We need the shaft that carries a motor's armature and drives a plastic worm wheel. Measure z forward from the motor's front face.

The armature, bored 9.97 mm, is pressed on from z = −79.9 to −13.1. The motor's bearings, bored 10.04, lie from −92 to −80 and from −13 to 3. A bush bored 4.01 supports the front from z = 50 to 58.

The wheel has 32 teeth, module 1.25, 20° pressure angle, 9.6° lead angle, right-handed. Its pitch diameter is 40.57 and its tip diameter 43.07. Its axis crosses at z = 34, 24.03 mm to the side. Its teeth are 2.34 thick at the pitch line; leave 0.1 backlash.

Torque reaches 0.43 N m, with 410 N along the shaft, at up to 2750 rpm in grease, two minutes in twenty. Yearly need: 100,000.

The centre distance leaves a worm of 2 × 24.03 − 40.57 = 7.5 mm pitch diameter. Its crest is then 10 mm, the same as the armature's seat, so shaft and worm are one C45 bar with no joint. Tip, relief and thread are turned in one chucking. The shaft is then hardened, ground where it runs or is pressed, and polished on the flanks to spare the plastic.

The teeth mesh over about 20 mm, so the thread is 24 long, centred on z = 34. Its groove is 2.44 wide, tooth plus backlash, which leaves a thread 1.54 thick.

Behind the thread a 6 mm relief, 4.3 across, gives the threading tool its run-out. Torsion there is only 28 MPa, but the wheel's side force bends the turning shaft at every revolution. The thread's root therefore has R0.4 and the relief's shoulder R1.5. The tip is 3.97 across, for 0.04 play in the bush.

The part in build123d (millimetres):

```python
"""Worm shaft."""

import math
from build123d import *

MODULE = 1.25
WORM_PITCH_D = 7.5
PRESSURE_ANGLE = 20
LEAD_ANGLE = math.degrees(math.asin(MODULE / WORM_PITCH_D))
TOOTH_GAIN = 0.45  # the acetal teeth are thicker, and the steel thread thinner, by this much
WORM_LEAD = math.pi * MODULE / math.cos(math.radians(LEAD_ANGLE))
WORM_D, WORM_ROOT_D = WORM_PITCH_D + 2 * MODULE, WORM_PITCH_D - 2.5 * MODULE
WORM_L, WORM_RELIEF, WORM_TIP_D, WORM_TIP_L, SHAFT_TAIL = 24, 6, 4, 12, 91
WORM_ROOT_R, WORM_NECK_R = 0.4, 1.5  # the hardened shaft bends as it turns, so its thread's root and its relief are rounded
MOTOR_FACE_Y = -34
WORM_FROM, WORM_TO = -MOTOR_FACE_Y - WORM_L / 2, -MOTOR_FACE_Y + WORM_L / 2
WORM_PHASE = -MOTOR_FACE_Y - WORM_LEAD / 4
WORM_FLANK = math.degrees(math.atan(math.tan(math.radians(PRESSURE_ANGLE)) / math.cos(math.radians(LEAD_ANGLE))))


def tan(degrees):
    return math.tan(math.radians(degrees))


def half_section(*points):
    """Radius and height of a round piece about Z."""
    with BuildSketch(Plane.XZ) as section:
        Polygon(*points, align=None)
    return section.sketch


def sleeve(outer, inner, start, end):
    return half_section((inner / 2, start), (outer / 2, start), (outer / 2, end), (inner / 2, end))


def helical_groove(pitch_r, floor_r, mouth_r, width, flank, lead, corner_r=0):
    """One right-handed turn of a thread's groove, that wide at the pitch radius."""
    half = [(r, width / 2 + way * abs(r - pitch_r) * tan(flank)) for r, way in ((floor_r, -1), (mouth_r, 1))]
    with BuildPart() as groove:
        with BuildLine() as path:
            Helix(lead, lead, pitch_r)
        with BuildSketch(Plane.XZ) as section:
            Polygon(*half, *[(r, -z) for r, z in half[::-1]], align=None)
            if corner_r:
                fillet(section.vertices().group_by(Axis.X)[0], corner_r)
        sweep(path=path.line, is_frenet=True)
    return groove.part


def turns(phase, lead, start, end):
    """Places of the groove's turns that cover start to end, one of them beginning at phase."""
    first = start - (start - phase) % lead - lead
    return [(0, 0, first + k * lead) for k in range(math.ceil((end - first) / lead) + 1)]


r, root, tip, end = WORM_D / 2, WORM_ROOT_D / 2 - 0.05, WORM_TIP_D / 2 - 0.015, WORM_TO + WORM_TIP_L
groove = helical_groove(WORM_PITCH_D / 2, WORM_ROOT_D / 2, r + 0.2, WORM_LEAD / 2 + TOOTH_GAIN, WORM_FLANK, WORM_LEAD, WORM_ROOT_R)
with BuildPart() as shaft:
    revolve(sleeve(WORM_D, 0, WORM_FROM, WORM_TO), Axis.Z)
    with Locations(*turns(WORM_PHASE, WORM_LEAD, WORM_FROM, WORM_TO)):
        add(groove, mode=Mode.SUBTRACT)
    with BuildSketch(Plane.XZ) as tail:
        Polygon((0, -SHAFT_TAIL), (r - 0.8, -SHAFT_TAIL), (r, -SHAFT_TAIL + 0.8), (r, WORM_FROM - WORM_RELIEF),
                (root, WORM_FROM - WORM_RELIEF), (root, WORM_FROM), (0, WORM_FROM), align=None)
        fillet(tail.vertices().sort_by_distance((root, WORM_FROM - WORM_RELIEF))[0], WORM_NECK_R)
    revolve(axis=Axis.Z)
    revolve(half_section((0, WORM_TO), (tip, WORM_TO), (tip, end - 0.5), (tip - 0.5, end), (0, end)), Axis.Z)

result = shaft.part
```
